- Holds a wheel's gearmotor and carries the wheel's bearings; bolts to a cup at the end of a rover's arm.
- Datum: the cup's flange face; distances outward, mm.
- Cup: flange 45 across, spigot 29.95 and 2 long; on a 38 circle with eight even places, seven M2 screws and one 2 mm dowel. An O-ring 26.5 x 1.5 lies before the spigot.
- Gearmotor: 26 across, mounting face at 36, pilot 12, three M3 threads on a 20 circle.
- Bearings: two, 30 x 37 x 4, at 23.5–27.5 and 32.5–36.5, spacer between; a 0.6 snap ring holds them.
- The turning wheel hub brings a felt ring of 31.8 bore at 21.5–23, and a disc whose recess ends at 39.5; in the disc sits the motor shaft's drive hub, 26 across, which starts at 39.
- Loads: 105 N on the wheel at 17.5; 4.5 N·m motor reaction.
- Abrasive dust; twenty a year.

The wheel must run true to the motor's shaft, so journal, snap-ring groove and motor pilot are turned in one chucking. 6061 is light, and the loads are small: 4.5 N·m put 4,500 / 10 / 3 = 150 N on each motor screw.

The bore is 26.5 mm, room for the gearhead. Outside, a 32 mm barrel gives the felt its track, and its end at 23.5 is the first bearing's shoulder. The journal is 30.01 mm for a light press, with 1.75 mm of wall. The groove would thin that wall further, so it lies at 36.5, level with the 2.5 mm end wall that starts at 36 and backs it with solid metal. The motor's screws are countersunk there, clear of the disc and the drive hub; the housing ends at 38.5, 0.5 mm short of the drive hub.

At the cup a 5 mm flange takes the M2 threads. The recess is 3.2 mm deep. Less the 2 mm spigot, that leaves 1.2 mm, which squeezes the O-ring by a fifth.

The model, in build123d:

```python
"""Bearing housing. The solid has z = 0 at the cup's flange face and z outward; the stations below count from the rover's middle plane, 152.5 mm further in."""

from collections import namedtuple
from functools import cache
from math import cos, radians, sin
from build123d import *

CLEAR = {2: 2.4, 2.5: 2.9, 3: 3.4, 4: 4.5, 5: 5.5}  # ISO 273 medium holes
SEAT_GRIP = 0.01


def bolt_circle(diameter, angles):
    return [(diameter / 2 * cos(radians(a)), diameter / 2 * sin(radians(a))) for a in angles]


CUP_BORE = 26.5
MOTOR_PILOT = 12
Gearhead = namedtuple("Gearhead", "ratio d length screw screws shaft flat reach")
WHEEL_GEARHEAD = Gearhead(ratio=231, d=26, length=35, screw=3, screws=tuple(bolt_circle(20, (60, 180, 300))), shaft=8, flat=3, reach=10)
CUP_D = 30
DRIVE_FLANGE_D = 45
JOINT_X = 152.5
DRIVE_DOWEL, *DRIVE_SCREWS = bolt_circle(38, range(0, 360, 45))
HOUSING_D, MOTOR_FACE_X, MOTOR_WALL = 32, 188.5, 2.5  # face and wall
HOUSING_END = MOTOR_FACE_X + MOTOR_WALL
WHEEL_BEARING = (30, 37, 4)
WHEEL_BEARING_X = (176, 185)
RETAINER_X, RETAINER, RETAINER_GROOVE = WHEEL_BEARING_X[1] + WHEEL_BEARING[2], 0.6, 29  # light snap ring
CUT = Mode.SUBTRACT


def outline(points, radius=0, plane=Plane.XY):
    """A polygon with rounded corners; a third number gives a corner its own radius."""
    if sum(a[0] * b[1] - a[1] * b[0] for a, b in zip(points, [*points[1:], points[0]])) < 0:
        points = points[::-1]
    with BuildSketch(plane, mode=Mode.PRIVATE) as sketch:
        Polygon(*(p[:2] for p in points), align=None)
        for x, y, *own in points:
            if size := own[0] if own else radius:
                fillet(sketch.vertices().sort_by_distance((x, y, 0))[0], size)
    return sketch.sketch


def half_section(*corners, start=0):
    """The section of a turned piece from (diameter, station) corners; a third number is a chamfer."""
    spots, points = [Vector(c[0] / 2, c[1] - start) for c in corners], []
    for k, (spot, corner) in enumerate(zip(spots, corners)):
        beside = (spots[k - 1], spots[(k + 1) % len(spots)])
        points += [spot + (other - spot).normalized() * corner[2] for other in beside] if len(corner) > 2 else [spot]
    return outline([(p.X, p.Y) for p in points], plane=Plane.XZ)


def sunk_hole(size, depth):
    """A clearance hole along -z with the countersink of an ISO 10642 head."""
    head = 2.24 * size
    with BuildPart(mode=Mode.PRIVATE) as hole:
        revolve(half_section((0, 0), (head, 0), (CLEAR[size], (CLEAR[size] - head) / 2), (CLEAR[size], -depth), (0, -depth)), Axis.Z)
    return hole.part


def spots(frame, points, z=0):
    frame = frame.location if isinstance(frame, Plane) else frame
    return [frame * Pos(x, y, z) for x, y in points]


HOUSING_FLANGE = 5
RECESS = 3.2
DOWEL_SOCKET = 2.04


@cache
def make_bearing_housing():
    """The gearhead lies inside it, and the wheel's bearings sit round its end, between a shoulder and a retaining ring."""
    front, seat, groove = JOINT_X + HOUSING_FLANGE, WHEEL_BEARING[0] + SEAT_GRIP, RETAINER_X + RETAINER + 0.05
    with BuildPart() as housing:
        revolve(half_section((CUP_D, JOINT_X, 0.3), (DRIVE_FLANGE_D, JOINT_X, 0.3), (DRIVE_FLANGE_D, front, 0.3), (HOUSING_D, front),
                             (HOUSING_D, WHEEL_BEARING_X[0], 0.3), (seat, WHEEL_BEARING_X[0]), (seat, RETAINER_X), (RETAINER_GROOVE, RETAINER_X),
                             (RETAINER_GROOVE, groove), (seat, groove), (seat, HOUSING_END, 0.3), (MOTOR_PILOT, HOUSING_END), (MOTOR_PILOT, MOTOR_FACE_X),
                             (CUP_BORE, MOTOR_FACE_X), (CUP_BORE, JOINT_X + RECESS), (CUP_D, JOINT_X + RECESS), start=JOINT_X), Axis.Z)
        for size, points in ((2, DRIVE_SCREWS), (DOWEL_SOCKET, [DRIVE_DOWEL])):
            with Locations(*points):
                Hole(size / 2)
        with Locations(*spots(Plane.XY, WHEEL_GEARHEAD.screws, HOUSING_END - JOINT_X)):
            add(sunk_hole(WHEEL_GEARHEAD.screw, MOTOR_WALL), mode=CUT)
    return housing.part


result = make_bearing_housing()
```
